The operator of a leaf loader stands and sweeps a suction nozzle over the pile with this handle, pushing, lifting or dragging with up to 200 N, all day and in the wet. The nozzle is a 2 mm steel tube of 252 mm outside diameter; measured forward from its rear end, the hose, 264 mm across, covers the first 85 mm and runs on behind, and the sides are free from there to the mouth at 310 mm. Make 500 a year.

Both hands need a bar well above and behind the nozzle, and the pull should enter the nozzle on both sides. One bent tube does that: a U whose feet lie along the nozzle's flanks and are welded there.

It is S235 tube, 22 by 1.5 mm, bent cold at 66 mm radius, three diameters, and powder coated. The legs are 274 mm apart, so the feet touch the nozzle. Each foot has 46 mm of straight for its weld. The legs then rise backward over 550 mm and bring the bar 461 mm above the nozzle's axis; where the hose begins they are already well above it.

With 100 N on each leg, the worst section is at the foot's bend: 100 × 570 / 464 mm³ = 123 MPa, about half of yield. The ends are cut square for plugs, which keep rain out.

CAD program (FreeCAD, mm):

```python
"""Nozzle handle."""

import math

import FreeCAD as App
import Part
from FreeCAD import Vector

SPIGOT_D = 252
HANDLE_D, HANDLE_WALL, HANDLE_BEND_R, HANDLE_L, HANDLE_LEAN, HANDLE_AT, HANDLE_FOOT = 22, 1.5, 66, 550, 33, 222, 82
HANDLE_X = (SPIGOT_D + HANDLE_D) / 2
HANDLE_SIDE = [
    (HANDLE_X, 0, HANDLE_AT + HANDLE_FOOT),
    (HANDLE_X, 0, HANDLE_AT),
    (
        HANDLE_X,
        HANDLE_L * math.cos(math.radians(HANDLE_LEAN)),
        HANDLE_AT - HANDLE_L * math.sin(math.radians(HANDLE_LEAN)),
    ),
]
HANDLE_CORNERS = HANDLE_SIDE + [(-x, y, z) for x, y, z in reversed(HANDLE_SIDE)]


def bent_path(corners, radius):
    """Wire through the corners, each inner corner rounded to the radius."""
    points = [Vector(*p) for p in corners]
    edges = []
    start = points[0]
    for before, corner, after in zip(points, points[1:], points[2:]):
        u = (before - corner).normalize()
        v = (after - corner).normalize()
        half = u.getAngle(v) / 2
        setback = radius / math.tan(half)
        arc_start = corner + u * setback
        arc_mid = corner + (u + v).normalize() * (radius / math.sin(half) - radius)
        arc_end = corner + v * setback
        edges.append(Part.LineSegment(start, arc_start).toShape())
        edges.append(Part.Arc(arc_start, arc_mid, arc_end).toShape())
        start = arc_end
    edges.append(Part.LineSegment(start, points[-1]).toShape())
    return Part.Wire(edges)


def rod(path, radius):
    """Solid round bar along the path."""
    profile = Part.Wire([Part.makeCircle(radius, Vector(*HANDLE_CORNERS[0]))])
    return path.makePipeShell([profile], True, False, 1)


path = bent_path(HANDLE_CORNERS, HANDLE_BEND_R)

handle = rod(path, HANDLE_D / 2).cut(rod(path, HANDLE_D / 2 - HANDLE_WALL))

result = handle
Part.show(result)
```
